House the two scanning mirrors of a laser marker, their motors and drivers, closed against dust. From the entry face and the incoming beam's axis: the lens axis lies 50 mm in and 21 mm to one side, and the lens ring seats 32 mm below. The beam leaves at up to ±21° both ways and may be 14 mm wide. The motors reach 148 mm in and 84 mm up; the drivers' bracket is 110 mm wide and sheds up to 81 W into the walls. Four M6 bolts, 52 x 36 mm apart round the beam, hold the head, centred by a 25.97 mm tube. Two 8 mm dowels, 24 mm to each side of the beam, are pressed into the entry wall and keep the head from turning. The motors' block is fixed inside that wall, 20.25 mm above the beam, by two M4 screws and two 6 mm dowels. Data and power enter by D-sub 25 and 9 connectors, 81 mm above the beam. 25 a year.

I make the housing a frame, open at both sides and closed by flat covers. Motors and drivers then go in from the side, and a cutter reaches the inside from both faces, only 56 mm deep each time. The 10.5 mm inner corners suit a 20 mm cutter. At this volume milling 6061 avoids a casting pattern.

The frame is 165 x 147 x 112 mm. Its 8 mm walls spread the drivers' heat. The entry wall is 12 mm, to take the M6 threads.

A 26 mm recess, 4 mm deep, centres the head on the tube. The exit is 68 mm across: in a corner of the field the beam's centre lies about 24 mm out, and half a 14 mm beam, slanting at 29°, adds 8. That makes 32 mm, inside the 34 mm radius. Two windows in the entry wall take the connectors.

The model, in build123d:

```python
"""Head housing.

The origin is the middle of the second mirror, above the lens. The entry face is at x = 52,
and the beam comes in toward -X along y = 23, z = 0.
"""

from functools import cache
from build123d import *

RIGHT, LEFT, BACK, FRONT, UP, DOWN = (1, 0, 0), (-1, 0, 0), (0, 1, 0), (0, -1, 0), (0, 0, 1), (0, 0, -1)
BOTH = (-1, 1)
CUT = Mode.SUBTRACT
ON_FLOOR = (Align.CENTER, Align.CENTER, Align.MIN)
HERE = Location()
CAP, BUTTON, SUNK, GRUB = "ISO4762", "ISO7380", "ISO10642", "ISO4026"
PITCH = {3: 0.5, 4: 0.7, 5: 0.8, 6: 1, 8: 1.25, 10: 1.5, 12: 1.75}
TAP_DRILL = {3: 2.5, 4: 3.3, 5: 4.2, 6: 5, 8: 6.8, 10: 8.5, 12: 10.2}
CLEARANCE = {3: 3.4, 4: 4.5, 5: 5.5, 6: 6.6, 8: 9, 10: 11}
COUNTERBORE = {3: 6.5, 4: 7.5, 5: 9.5, 6: 11, 8: 14.5}
SUNK_HEAD = 2.24
DRILL_POINT = 0.3
LEAD_IN = 0.5


def facing(point, way):
    return Location(Plane(origin=point, z_dir=way))


class Screws:
    """Like screws: heads at points, facing one way or several, repeated in each frame."""

    def __init__(self, kind, d, length, points, way, frames=(HERE,)):
        self.kind, self.d, self.length = kind, d, length
        ways = way if isinstance(way, list) else [way] * len(points)
        self.spots = [facing(p, w) for p, w in zip(points, ways)]
        self.places = [frame * spot for frame in frames for spot in self.spots]


DECK_Z = 1464
PROFILE_Y = 245
PRESS = 0.01
BASE_W = 220
BASE_T = 16
BEAM_H = 73
RAIL = Pos(387, PROFILE_Y + BASE_W / 2, DECK_Z + BASE_T)
UPRIGHT_T = 20
SPACER_T = 47
ADAPTER_T = 23
BEAM_BORE = 26
DOWEL_D = 8
DOWEL_PLAY = 0.02
DOWEL_TRAVEL = 2
HEAD_DOWELS = [(s * 24, 0) for s in BOTH]  # beside the beam, pressed into the entry wall
PILOT_L = 4
HEAD_BOLTS = Screws(CAP, 6, 100, [(UPRIGHT_T, a * 26, BEAM_H + b * 18) for a in BOTH for b in BOTH], RIGHT, [RAIL])
HEAD_L, HEAD_W, HEAD_H, HEAD_R, HEAD_COVER_T = 165, 118, 147, 4, 3
HEAD_ENTRY, HEAD_FLOOR, HEAD_WALL, ENTRY_WALL, MIRROR_GAP = 52, 32, 8, 12, 23
HEAD = RAIL * Pos(-SPACER_T - ADAPTER_T - HEAD_ENTRY, -MIRROR_GAP, BEAM_H)
HEAD_LEFT, HEAD_TOP, HEAD_HALF = HEAD_ENTRY - HEAD_L, HEAD_H - HEAD_FLOOR, HEAD_W / 2 - HEAD_COVER_T
WINDOW_R, ENTRY_D, EXIT_D, EXIT_PAST = 10.5, 18, 68, 3  # the exit clears a 14 beam in the corners of the field
GALVO_SEAT_L = 12.5
X_GALVO_Z = 14
BLOCK_DOWEL_D = 6
BLOCK_DOWELS = [(y, X_GALVO_Z + GALVO_SEAT_L / 2) for y in (8.5, 38)]
EXIT = Pos(2, 2, -HEAD_FLOOR)  # the mirrors' faces lie off their axes, and so does the beam
RING_FLOOR = 3
PLUG_Z, PLUGS = 81, {25: (-20, 47), 9: (33, 25)}  # D-sub to IEC 60807-3: place across the head, screw spacing
DSUB_FLANGE = 1
JACKPOST_STUD = 8
HOOD_SHOULDER = 22
SERVO_W = 110
HEAD_COVER_SCREWS = Screws(SUNK, 3, 10, [(x, s * HEAD_W / 2, z) for s in BOTH for x in (HEAD_LEFT + 7, HEAD_ENTRY - 7) for z in (7 - HEAD_FLOOR, HEAD_TOP - 7)], [FRONT] * 4 + [BACK] * 4, [HEAD])
BLOCK_SCREWS = Screws(SUNK, 4, 20, [(HEAD_ENTRY, y, X_GALVO_Z + GALVO_SEAT_L / 2) for y in (-17, 20)], RIGHT, [HEAD])
RING_SCREWS = Screws(SUNK, 3, 10, [(a * 27, b * 27, -RING_FLOOR) for a in BOTH for b in BOTH], DOWN, [HEAD * EXIT])
SERVO_SCREWS = Screws(BUTTON, 3, 16, [(HEAD_LEFT, y, z) for y, z in ((-38, 92), (0, 92), (38, 92), (0, 51))], LEFT, [HEAD])
ROOF_SCREWS = Screws(SUNK, 4, 16, [(HEAD_LEFT + x, s * SERVO_W / 4, HEAD_TOP) for x in (35, 80, 125) for s in BOTH], UP, [HEAD])
PORT_SCREWS = Screws(BUTTON, 3, 6, [(HEAD_LEFT, s * 38, -5) for s in BOTH], LEFT, [HEAD])
JACKPOSTS, PLUG_SCREWS = (Screws(CAP, 3, length, [(HEAD_ENTRY + x, y + s * span / 2, PLUG_Z) for y, span in PLUGS.values() for s in BOTH], RIGHT, [HEAD]) for x, length in ((DSUB_FLANGE, JACKPOST_STUD), (HOOD_SHOULDER, 20)))


def rod(d, start, way, length, mode=Mode.ADD):
    with Locations(facing(start, way)):
        Cylinder(d / 2, length, align=ON_FLOOR, mode=mode)


def outline(points, plane=Plane.XY):
    return plane * Face(Wire.make_polygon(points))


def revolved(profile):
    """The solid that a closed profile of (diameter, z) sweeps about Z."""
    return Solid.revolve(outline([(d / 2, z) for d, z in profile], Plane.XZ), 360, Axis.Z)


def lead_in(d, mouth, way):
    """The chamfer at the mouth of a seat that opens toward way."""
    add(facing(mouth, way) * revolved([(0, 0), (d + 2 * LEAD_IN, 0), (d, -LEAD_IN), (0, -LEAD_IN)]), mode=CUT)


def drill(screws, origin, profile):
    with Locations(*[origin.inverse() * spot for spot in screws.spots]):
        add(revolved(profile), mode=CUT)


def passages(screws, origin=HERE, sink=0, depth=None):
    """Clearance holes, countersunk for countersunk heads, counterbored where the head lies sink below the face."""
    d, depth = CLEARANCE[screws.d], depth or screws.length
    if screws.kind == SUNK:
        head = SUNK_HEAD * screws.d
        mouth = [(0, 0), (head, 0), (d, (d - head) / 2)]
    elif sink:
        mouth = [(0, sink), (COUNTERBORE[screws.d], sink), (COUNTERBORE[screws.d], 0), (d, 0)]
    else:
        mouth = [(0, 0), (d, 0)]
    drill(screws, origin, [*mouth, (d, -depth), (0, -depth)])


def blind_thread(d, depth, top=0):
    """A tapped hole that takes a screw to depth, with the tap's run-out and the drill's point."""
    thread, core = depth + 2 * PITCH[d], TAP_DRILL[d]
    floor = thread + 3 * PITCH[d]
    return [(0, top), (d, top), (d, top - thread), (core, top - thread), (core, top - floor), (0, top - floor - DRILL_POINT * core)]


def threads(screws, origin=HERE, past=None):
    """Tapped holes: blind, or running out into the open within past of the screw's tip."""
    d, top = screws.d, 8 if screws.kind == GRUB else 0
    through = [(0, top), (d, top), (d, -screws.length - (past or 0)), (0, -screws.length - (past or 0))]
    drill(screws, origin, blind_thread(d, screws.length) if past is None else through)


def dowel_slots(points, plane, depth, d=DOWEL_D, turn=0):
    with BuildSketch(plane, mode=Mode.PRIVATE) as slots:
        with Locations(*points):
            SlotOverall(d + DOWEL_TRAVEL, d + DOWEL_PLAY, rotation=turn)
    extrude(slots.sketch, amount=depth, mode=CUT)


def plug_cutout(span):
    return span - 4.5, 11.5


@cache
def make_head_housing():
    with BuildPart() as housing:
        with BuildSketch(Plane.XZ):
            with Locations((HEAD_LEFT, -HEAD_FLOOR)):
                RectangleRounded(HEAD_L, HEAD_H, HEAD_R, align=Align.MIN)
            with Locations((HEAD_LEFT + HEAD_WALL, HEAD_WALL - HEAD_FLOOR)):
                RectangleRounded(HEAD_L - HEAD_WALL - ENTRY_WALL, HEAD_H - 2 * HEAD_WALL, WINDOW_R, align=Align.MIN, mode=CUT)
        extrude(amount=HEAD_HALF, both=True)
        rod(EXIT_D, EXIT.position, UP, HEAD_WALL + EXIT_PAST, CUT)
        rod(ENTRY_D, (HEAD_ENTRY, MIRROR_GAP, 0), LEFT, ENTRY_WALL, CUT)
        rod(BEAM_BORE, (HEAD_ENTRY, MIRROR_GAP, 0), LEFT, PILOT_L, CUT)
        lead_in(BEAM_BORE, (HEAD_ENTRY, MIRROR_GAP, 0), RIGHT)
        with BuildSketch(Plane.YZ.offset(HEAD_ENTRY)):
            for y, span in PLUGS.values():
                with Locations((y, PLUG_Z)):
                    RectangleRounded(*plug_cutout(span), 3)
        extrude(amount=-ENTRY_WALL, mode=CUT)
        for y, z in HEAD_DOWELS:
            rod(DOWEL_D - PRESS, (HEAD_ENTRY, MIRROR_GAP + y, z), LEFT, ENTRY_WALL, CUT)
        rod(BLOCK_DOWEL_D + DOWEL_PLAY, (HEAD_ENTRY, *BLOCK_DOWELS[0]), LEFT, ENTRY_WALL, CUT)
        dowel_slots(BLOCK_DOWELS[1:], Plane.YZ.offset(HEAD_ENTRY), -ENTRY_WALL, BLOCK_DOWEL_D)
        threads(HEAD_BOLTS, RAIL.inverse() * HEAD, past=12)
        threads(HEAD_COVER_SCREWS)
        threads(RING_SCREWS, EXIT.inverse(), past=6)
        for screws in (PORT_SCREWS, JACKPOSTS):
            threads(screws, past=6)
        passages(BLOCK_SCREWS)
        for screws in (SERVO_SCREWS, ROOF_SCREWS):
            passages(screws, depth=HEAD_WALL + 4)
    return housing.part


result = make_head_housing()
```
